Fifteen straight steel tines, 4.5 x 0.9 mm on 7.3 mm centres, have to be held down on a kalimba by one part. Distances are from the box's head end, heights from the soundboard's top. The tines rest on a backstop (crown radius 6 mm, centred at 10 mm, 1 mm high) and on a 3 mm rod at 51 mm, centred 5 mm high. Each must be sprung 1.5 mm down in between, where it pushes back with 74 N, 1,110 N in all; it must not wander sideways, but must slide lengthwise for tuning. Five 3.5 mm pan head screws with 6.6 mm heads go in at 20.5 mm, on the centre line and 25 and 47 mm either side. The backstop's front face is at 16 mm, the bridge begins at 46 mm, and the soundboard is backed from below up to 25 mm. Thumbs bring sweat. We build 3,000 a year and can't pay for a press tool.

One Z of 1.2 mm S355 sheet does the whole job. A sole takes the screws, an upright web holds the tines, and a 5 mm flange stiffens the web between screws. The web stands at 25.5 mm, just clear of the screw heads and at the edge of the backed wood.

Each tine has its own window, 5 mm wide, which leaves 0.25 mm a side. All the upper edges lie in one line 6.2 mm above the soundboard. A straight tine's top would lie at 7.7 mm there, so it is sprung 1.46 mm.

The bars between windows are 2.3 mm wide. At 10.9 mm overall height, the windows stay two thicknesses from both bends and keep their shape.

The sheet is laser cut, bent twice to a 1 mm inner radius and drilled 4 mm for the screws. Tumbling takes off burrs and nickel resists sweat. I estimate about 310 MPa at the hole edges against a yield of 355 MPa, still to be tested.

CAD program (CadQuery, mm):

```python
"""Bracket. About the middle of the web, with the sole on z = 0."""

from math import cos, radians, sin, sqrt
import cadquery as cq

BACKSTOP_R, BACKSTOP_H, BACKSTOP_Y = 6, 7, -10
BRIDGE_H = 4.5
BRIDGE_Y = -51
GROOVE_DEPTH = 1
ROD_D = 3
ROD_Z = BRIDGE_H - GROOVE_DEPTH + ROD_D / 2
RING = {"Fs5": 26.65, "D5": 30.4, "B4": 33.5, "G4": 38.2, "E4": 42.0, "C4": 47.7, "A3": 52.5, "G3": 55.9,
        "B3": 49.3, "D4": 44.8, "Fs4": 39.4, "A4": 35.8, "C5": 32.5, "E5": 28.5, "G5": 25.8}
PITCH = 7.3
TINE_T = 0.9  # gives 196 to 784 Hz at these lengths
TAIL_RISE, BLADE_RISE, BOW_R = 8, 5.5, 110  # the underside, as the window springs it 1.45 down between backstop and rod
TINE_X = {note: (i - len(RING) // 2) * PITCH for i, note in enumerate(RING)}
TAIL_WAY = cq.Vector(0, cos(radians(TAIL_RISE)), sin(radians(TAIL_RISE)))
TAIL_UP = cq.Vector(0, -sin(radians(TAIL_RISE)), cos(radians(TAIL_RISE)))
BLADE_UP = cq.Vector(0, sin(radians(BLADE_RISE)), cos(radians(BLADE_RISE)))
ON_BACKSTOP = cq.Vector(0, BACKSTOP_Y, BACKSTOP_H - BACKSTOP_R) + TAIL_UP * BACKSTOP_R
ON_ROD = cq.Vector(0, BRIDGE_Y, ROD_Z) + BLADE_UP * (ROD_D / 2)
# where the lines along tail and blade, each BOW_R above the underside, cross
ABOVE_TAIL = ON_BACKSTOP + TAIL_UP * BOW_R
ABOVE_BLADE = ON_ROD + BLADE_UP * BOW_R
BOW_CENTRE = ABOVE_TAIL + TAIL_WAY * ((ABOVE_BLADE - ABOVE_TAIL).dot(BLADE_UP) / TAIL_WAY.dot(BLADE_UP))
BRACKET_L, BRACKET_Y = 112, -25.5
BRACKET_H = 10.9  # keeps the windows two thicknesses from the bend
SHEET_T, BEND_R = 1.2, 1
SOLE_W, FLANGE_W = 9.5, 5
FLANGE_CORNER_R, SOLE_CLIP = 2.5, 2
WINDOW_W, WINDOW_SILL = 5, 4.7
WINDOW_TOP = BOW_CENTRE.z - sqrt((BOW_R - TINE_T) ** 2 - (BRACKET_Y + SHEET_T / 2 - BOW_CENTRE.y) ** 2)
SCREW_X, SCREW_Y = (-47, -25, 0, 25, 47), -20.5
CLEAR_D = 4

half = SHEET_T / 2
outer_r = BEND_R + SHEET_T
bracket = (
    cq.Workplane("YZ")
    .moveTo(SOLE_W - half, 0)
    .hLineTo(outer_r - half)
    .tangentArcPoint((-outer_r, outer_r))
    .vLineTo(BRACKET_H - SHEET_T - BEND_R)
    .tangentArcPoint((-BEND_R, BEND_R))
    .hLineTo(half - FLANGE_W)
    .vLineTo(BRACKET_H)
    .hLineTo(half - outer_r)
    .tangentArcPoint((outer_r, -outer_r))
    .vLineTo(SHEET_T + BEND_R)
    .tangentArcPoint((BEND_R, -BEND_R))
    .hLineTo(SOLE_W - half)
    .close()
    .extrude(BRACKET_L / 2, both=True)
    .edges("|Z").edges("<Y").fillet(FLANGE_CORNER_R)
    .edges("|Z").edges(">Y").chamfer(SOLE_CLIP)
)
windows = (
    cq.Workplane("XZ")
    .pushPoints([(x, (WINDOW_SILL + WINDOW_TOP) / 2) for x in TINE_X.values()])
    .rect(WINDOW_W, WINDOW_TOP - WINDOW_SILL)
    .extrude(SHEET_T, both=True)
)
screw_holes = (
    cq.Workplane("XY")
    .pushPoints([(x, SCREW_Y - BRACKET_Y) for x in SCREW_X])
    .circle(CLEAR_D / 2)
    .extrude(SHEET_T, both=True)
)

result = bracket.cut(windows).cut(screw_holes)
```
